A tiny coreless motor drives a toy through a crown gear, and I need the pinion for its shaft. The shaft is 0.8 mm thick and stands 3 mm out of the can. It gives 0.02 mN m at 9,000 rpm, and 0.07 when stalled.

Measure along the shaft from the can's face. The crown gear has 32 teeth of module 0.3, 20 degrees, and must turn 3.56 times slower than the motor. Its axis crosses the shaft's line squarely at 6.4 mm. Its teeth lie 1.1 to 1.75 mm from the can; their tips stand 1.23 mm off the shaft's line and their roots 1.86 mm. The hub of that gear begins at 4.5 mm.

The pinion is pressed on by hand at a bench, always to the same depth, without touching the can. It runs dry. We fit 60,000 a year.

32 / 3.56 gives nine teeth. So few would be badly undercut at the root, so the profile is shifted outward by 0.35 module. The tips then lie 1.76 mm from the axis, 0.1 mm clear of the crown gear's roots, and keep a land of about 0.09 mm.

Moulded acetal runs dry and is strong enough: at stall the teeth carry only 0.07 / 1.35 = 0.05 N.

The bore sets the length. It is blind and 2.6 mm deep, so the pinion stops on the shaft's end with 0.4 mm left to the can, and no gauge is needed. With a solid end the pinion is 3.4 mm long and stays 0.7 mm short of the crown gear's hub.

Three flats in the bore, 0.05 mm tight each, grip the shaft, and three slacker ones between them give the plastic somewhere to go. At least 0.6 mm of wall remains under the teeth past the lead-in.

CAD program (build123d, mm):

```python
"""Pinion. Its bore is blind, so that it stops on the shaft's end.

Z runs along the shaft toward the motor; the can's face lies at Z = 1.9.
"""

import math
from build123d import *

CRUSH = 0.1
PEG_D = 1.4
PEG_L = 2.8
LEAD_IN = 0.3
MODULE, PRESSURE, SHIFT, BACKLASH = 0.3, 20, 0.35, 0.06
MOTOR_Z = 9
WHEEL_Z = 34
MOTOR_SHAFT = (0.8, 3)
MOTOR_X, PINION_X = 1.9, (-1.9, 1.5)


def peg_hole(at, way, d=PEG_D, depth=PEG_L + 0.3, tight=CRUSH):
    """What is cut for a peg: three flats that it crushes, like the ribs of a knurl, and three slacker ones between them."""
    plane = Plane(at, z_dir=way)
    with BuildPart() as hole:
        with BuildSketch(plane):
            RegularPolygon((d - tight) / 2, 3, major_radius=False)
            RegularPolygon((d + tight - CRUSH / 2) / 2, 3, major_radius=False, rotation=60, mode=Mode.INTERSECT)
        extrude(amount=depth)
        add(Solid.make_cone((d + LEAD_IN) / 2, (d - LEAD_IN) / 2, 1.5 * LEAD_IN, plane))
    return hole.part


UP = (0, 0, 1)
DOWN = (0, 0, -1)


def polar(r, angle):
    return (r * math.cos(angle), r * math.sin(angle))


def shift_of(teeth):
    return -SHIFT if teeth == WHEEL_Z else SHIFT


def base_radius(teeth):
    return MODULE * teeth / 2 * math.cos(math.radians(PRESSURE))


def half_tooth(teeth, r):
    """Half the angle that an involute tooth takes up at radius r. Pinions are shifted out; wheels are shifted in, and give the backlash."""
    phi, at, thinning = math.radians(PRESSURE), math.acos(min(base_radius(teeth) / r, 1)), BACKLASH if teeth == WHEEL_Z else 0
    return (math.pi / 2 + 2 * shift_of(teeth) * math.tan(phi) - thinning / MODULE) / teeth + math.tan(phi) - phi - math.tan(at) + at


def gear_radii(teeth):
    """Root and tip of full-depth teeth."""
    middle = MODULE * (teeth / 2 + shift_of(teeth))
    return middle - 1.25 * MODULE, middle + MODULE


def teeth_between(teeth, z0, z1):
    (root, tip), base = gear_radii(teeth), base_radius(teeth)
    flank = [(r, half_tooth(teeth, r)) for r in (root, base, base + 0.45 * (tip - base), tip)]
    with BuildPart() as gear:
        with BuildSketch(Plane.XY.offset(z0)):
            with BuildLine():
                for turn in (2 * math.pi * k / teeth for k in range(teeth)):
                    rising, falling = ([polar(r, turn + way * a) for r, a in flank] for way in (-1, 1))
                    Line(*rising[:2])
                    ThreePointArc(*rising[1:])
                    Line(rising[-1], falling[-1])
                    ThreePointArc(*falling[:0:-1])
                    Polyline(falling[1], falling[0], polar(root, turn + 2 * math.pi / teeth - flank[0][1]))
            make_face()
        extrude(amount=z1 - z0, dir=UP)
    return gear.part


with BuildPart() as pinion:
    add(teeth_between(MOTOR_Z, *PINION_X))
    add(peg_hole((0, 0, PINION_X[1]), DOWN, MOTOR_SHAFT[0], MOTOR_SHAFT[1] - MOTOR_X + PINION_X[1]), mode=Mode.SUBTRACT)

result = pinion.part
```
